- Holds two inductive sensors, M8 x 1, that watch both ends of a moving plate's stroke. 100 a year.
- Datum: the flat base it stands on, which has two 4.5 mm holes, 16 mm apart, for screws from below.
- The moving plate is 16 mm thick and passes 10 mm in front of the post. Its underside travels from 8 to 53 mm above the base; hard stops lie 2 mm beyond each end.
- The plate's facing edge is cut back over its lowest 6 mm.
- Each sensor must switch halfway between stroke end and stop. It does so when an edge crosses its axis. Its lock nut is 15 mm across corners.
- The gap to the plate, 1 mm, must be adjustable.
- Loads: only the sensors' cables. Warm, some oil mist.

The heights follow from the plate. Going down, the upper edge of its cut-back lies at 8 + 6 = 14 mm at the end of the stroke and should trip 1 mm further on, so the lower sensor sits at 13 mm. Going up, the top edge ends at 53 + 16 = 69 mm, and the other sensor sits at 70 mm.

A plain bar of 6061 carries both, 26 x 10 mm and 80 mm high. Both M8 x 1 threads run through its 10 mm, so a sensor is screwed in to its gap and locked. The nut has full support at the top, where it reaches to 77.5 mm.

The foot takes two M4 threads, 10 mm deep and 16 mm apart. They flank the lower sensor's hole and leave 2 mm of metal beside it, and 26 mm of width leaves 3 mm outside them.

The bar is milled lying flat, with both sensor threads in that set-up, so their spacing is exact. The foot is drilled in a jig.

CAD program (build123d, mm):

```python
"""Sensor post."""

from build123d import *

PROFILE = 35
HALF = PROFILE / 2
Z_MID = 1107.5
BUSH_FLANGE_T = 6
DOSE_OVER = 2
SUPPORT_T = 7.94
Z_SUPPORT = Z_MID + HALF + SUPPORT_T
BLOCK_H = 16
DOSE_STROKE = 45
CARRIAGE = (240, 247, 12)
Z_CARRIAGE = Z_SUPPORT + BLOCK_H
Z_HEAD = Z_CARRIAGE + CARRIAGE[2]
HEAD_PLATE = (236, 150, 16)
Z_PLUNGER_PLATE, PLATE_REBATE = Z_HEAD + BUSH_FLANGE_T + DOSE_OVER, (4, 6)  # the rebate's edge trips the lower sensor
SENSOR_POST = (26, 10, 80)
SENSOR_POST_SCREWS = 8
PITCH = {3: 0.5, 4: 0.7, 5: 0.8, 6: 1, 8: 1.25, 10: 1.5, 12: 1.75}
LOW, HIGH = (Align.CENTER, Align.CENTER, Align.MIN), (Align.CENTER, Align.CENTER, Align.MAX)
RIGHT = (1, 0, 0)
BACK = (0, 1, 0)
FRONT = (0, -1, 0)
UP = (0, 0, 1)
DOWN = (0, 0, -1)


def at(point, toward=UP, along=None):
    """A place whose z points toward, and whose x lies along."""
    return Location(Plane(origin=point, z_dir=toward, x_dir=along or (BACK if abs(Vector(toward).X) > 0.9 else RIGHT)))


def on(points, z=0, toward=UP):
    """Places at points of a level face."""
    return [at((x, y, z), toward) for x, y in points]


def bore(places, d, depth, lead=0):
    """Sinks a hole at each place, with a lead-in chamfer."""
    with Locations(*places):
        Cylinder(d / 2, depth, align=HIGH, mode=Mode.SUBTRACT)
        if lead:
            Cone(d / 2, d / 2 + lead, lead, align=HIGH, mode=Mode.SUBTRACT)


def tapped(places, d, depth):
    """A blind thread, drilled three pitches deeper."""
    bore(places, d, depth)
    bore(places, round(d - PITCH[d], 1), depth + 3 * PITCH[d])


PLUNGER_SENSOR_UP = [Z_PLUNGER_PLATE - Z_HEAD + z for z in (PLATE_REBATE[1] - DOSE_OVER / 2, HEAD_PLATE[2] + DOSE_STROKE + DOSE_OVER / 2)]

with BuildPart() as post:
    Box(*SENSOR_POST, align=LOW)
    bore([at((0, -SENSOR_POST[1] / 2, z), FRONT) for z in PLUNGER_SENSOR_UP], 8, SENSOR_POST[1])
    tapped(on([(s * SENSOR_POST_SCREWS, 0) for s in (-1, 1)], 0, DOWN), 4, 10)

result = post.part
```
